Each outer wing panel of our drone has a box spar, and this part takes the spar's bending load along its top and bottom edges. There are four per aircraft, so 400 a year, and one design should serve all four places.

The end ribs' glue faces are 1,574 mm apart. Two upright webs, each 3 mm thick with a 6.2 mm gap between them, stand between the upper and lower part and are bonded to both. A wing skin is bonded to the outer side. Between the skins' inner faces there are about 33.7 mm at the root and 19.8 mm at the tip, in a straight taper.

At 3 g and full payload the panel lifts a net 174 N, acting 700 mm from the root. It has to bear that up or down.

The root moment is 174 N × 0.7 m = 122 N m. With the two caps about 32 mm between centres, each carries 3.8 kN in tension or compression. That asks for a strong material in a thin section, as every millimetre of thickness brings the caps closer together.

A 12 × 1.5 mm strip of 7075-T6 has 18 mm² and runs at about 210 MPa, less than half its yield strength. The width covers both webs, which span 12.2 mm over their outsides, to within 0.1 mm a side, so nearly the full edge of each is glued. Webs and skin hold the strip against buckling when it is the compressed one.

The section stays constant although the load falls toward the tip. Thinning it evenly to 0.5 mm at the tip would save about 27 g of the strip's 80 g, or 106 g an aircraft. We accept that weight, because the taper would need milling, while plain strip is only sawn to 1,573 mm. With no holes and no handed features, the same piece fits top and bottom, port and starboard.

CAD program (FreeCAD, mm):

```python
"""Outer cap."""

import FreeCAD as App
import Part
from FreeCAD import Vector

BOND = 0.1
OUTER = (0, 1582)  # start and end along x
CAP_W, CAP_T = 12, 1.5
END_PLUG = 4


def bay(panel):
    """Where spars and webs end: at the two end ribs."""
    start, end = panel
    return start + END_PLUG + BOND, end - END_PLUG - BOND


panel = OUTER
length = round(bay(panel)[1] - bay(panel)[0] - 1)

cap = Part.makeBox(length, CAP_W, CAP_T, Vector(-length / 2, -CAP_W / 2, 0))

result = cap
Part.show(result)
```
